One hand shuts a drone's folding arm with this lever, which pulls a link over centre and then stays locked.

Datum: the lever's fixed pivot, with the latch shut; x outward along the arm, z up.
- Pivot pin: 5 mm, through a lug 20 mm wide.
- Link pin: 5 mm, at x = 85.9, z = -3.3. The link is 20 mm wide and lies under the lever.
- Pull between the pins: 975 N.
- Lock: a sprung cross pin in the link at x = 44.2, z = -4.8. The end toward -y (right, looking outward) has a 5.5 mm head on a 3 mm shank, the other a 6 mm button. At rest the head, 3 mm high, lies against the link's side and must hold the lever. Pressed by 4 mm toward -y, the pin must let it lift off, leaving downward, 5° from vertical toward +x.
- Gloved hands, rain, -20 to 60 °C.
- 400 a year.

The link has to lie inside the lever, so the lever is a channel: 27 mm wide outside, 20.4 mm inside, with a 2.5 mm web on top. It is milled from 7075.

The pull runs along the line of the pins, well below the web, and would bend a flat strap. The two ribs therefore reach 0.5 mm under that line. At the lock's holes, the weakest place, tension and bending add up to about 60 MPa before local peaks, against a yield near 500 MPa.

One rib has a keyhole. Its 6 mm eye holds the pin's head, and its 3.5 mm slot passes only the shank. The other rib has an open 6.6 mm way for the button. Both slots lean by 5°, the way the pin leaves.

The tail runs 32 mm past the link pin and gives the fingers a grip. Pin holes of 5.05 mm let the lever turn freely.

The part in FreeCAD (millimetres):

```python
"""Latch lever."""

import math
import FreeCAD as App
import Part
from FreeCAD import Vector

LATCH_AT = 16
LUG_R = 4.5
LATCH_RUN = 5.05
LINK_L = 54
LINK_DROP = 3.5
LEVER_NOSE, LEVER_TAIL, LEVER_W, LEVER_GAP = 7, 118, 27, 20.4
LEVER_UNDER, LEVER_TOP, LEVER_RIB, LEVER_BELOW = 5, 7.5, 2.5, 0.5  # between its pins, the ribs end so far under their line
LOCK_AT = 12.5
LOCK_DROP = 4
LOCK_EYE, LOCK_SLOT, LOCK_LEAN, LOCK_LUG_R, BUTTON_WAY = 6, 3.5, 5, 5.5, 6.6  # the slots lean the way that the lock leaves
Y = Vector(0, 1, 0)


def rod(at, way, d, length):
    """A cylinder that starts at a point and runs along a direction."""
    return Part.makeCylinder(d / 2, length, Vector(*at), way)


def outline(y, corners):
    """A closed outline; a corner is (u, v) or (u, v, radius)."""
    points = [Vector(c[0], y, c[1]) for c in corners]
    arcs, ends = [], []
    for i, corner in enumerate(corners):
        p = points[i]
        if len(corner) == 2:
            arcs.append(None)
            ends.append((p, p))
            continue
        radius = corner[2]
        back = (points[i - 1] - p).normalize()
        ahead = (points[(i + 1) % len(points)] - p).normalize()
        half = back.getAngle(ahead) / 2
        reach = radius / math.tan(half)
        start, end = p + back * reach, p + ahead * reach
        middle = p + (back + ahead).normalize() * (radius / math.sin(half) - radius)
        arcs.append(Part.Arc(start, middle, end).toShape())
        ends.append((start, end))
    edges = []
    for i, arc in enumerate(arcs):
        if arc:
            edges.append(arc)
        edges.append(Part.LineSegment(ends[i][1], ends[(i + 1) % len(ends)][0]).toShape())
    return Part.Face(Part.Wire(edges))


def turn_by(point, angle):
    c, s = math.cos(math.radians(angle)), math.sin(math.radians(angle))
    return (point[0] * c - point[1] * s, point[0] * s + point[1] * c)


def on_link(x, z=0):
    """A place on the shut link, seen from the lever's pivot."""
    along, down = turn_by((x, z), -LINK_DROP)
    return (2 * LATCH_AT + along, down)


LEVER_HOLES, LEVER_LOCK = [(0, 0), on_link(LINK_L)], on_link(LOCK_AT, -LOCK_DROP)


def lever_outline():
    """Its ribs reach under the line of the pins, so that the pull hardly bends it."""
    (knee, drop), (lock, level) = LEVER_HOLES[1], LEVER_LOCK

    def rib(x):
        return [(x, x * drop / knee - LEVER_BELOW, 3.2)]

    def lug(x, z, r):
        return [(x - r + 0.5, z - r, r - 1), (x + r - 0.5, z - r, r - 1)]

    nose = [(-LEVER_NOSE, LEVER_TOP, 1), (-LEVER_NOSE, LEVER_UNDER - 1), *lug(0, 0, LUG_R), *rib(2 * LUG_R)]
    middle = rib(lock - 2 * LOCK_LUG_R) + lug(lock, level + 0.5, LOCK_LUG_R) + rib(lock + 2 * LOCK_LUG_R) + rib(knee - 2 * LUG_R) + lug(knee, drop, LUG_R)
    tail = [(knee + 2 * LUG_R, LEVER_RIB, 3.2), (LEVER_TAIL - 14, LEVER_RIB), (LEVER_TAIL, LEVER_UNDER), (LEVER_TAIL, LEVER_TOP, 1)]
    return outline(-LEVER_W / 2, nose + middle + tail)


part = lever_outline().extrude(Y * LEVER_W)
part = part.cut(Part.makeBox(3 * LEVER_TAIL, LEVER_GAP, 20, Vector(-1.5 * LEVER_TAIL, -LEVER_GAP / 2, LEVER_UNDER - 20)))
x, z = LEVER_LOCK
# a keyhole in one rib: the lock screw's head fills its eye, and only the shank passes its slot; the button passes the other rib
for side, eye, slot, low in ((-1, LOCK_EYE, LOCK_SLOT, -LEVER_W), (1, BUTTON_WAY, BUTTON_WAY, 0)):
    part = part.cut(rod((x, 0, z), Y * side, eye, LEVER_W))
    way_out = Part.makeBox(slot, LEVER_W, 20, Vector(-slot / 2, low, -20))
    way_out.rotate(Vector(0, 0, 0), Y, -LOCK_LEAN)
    way_out.translate(Vector(x, 0, z))
    part = part.cut(way_out)
for x, z in LEVER_HOLES:
    part = part.cut(rod((x, -LEVER_W, z), Y, LATCH_RUN, 2 * LEVER_W))

result = part.removeSplitter()
Part.show(result)
```
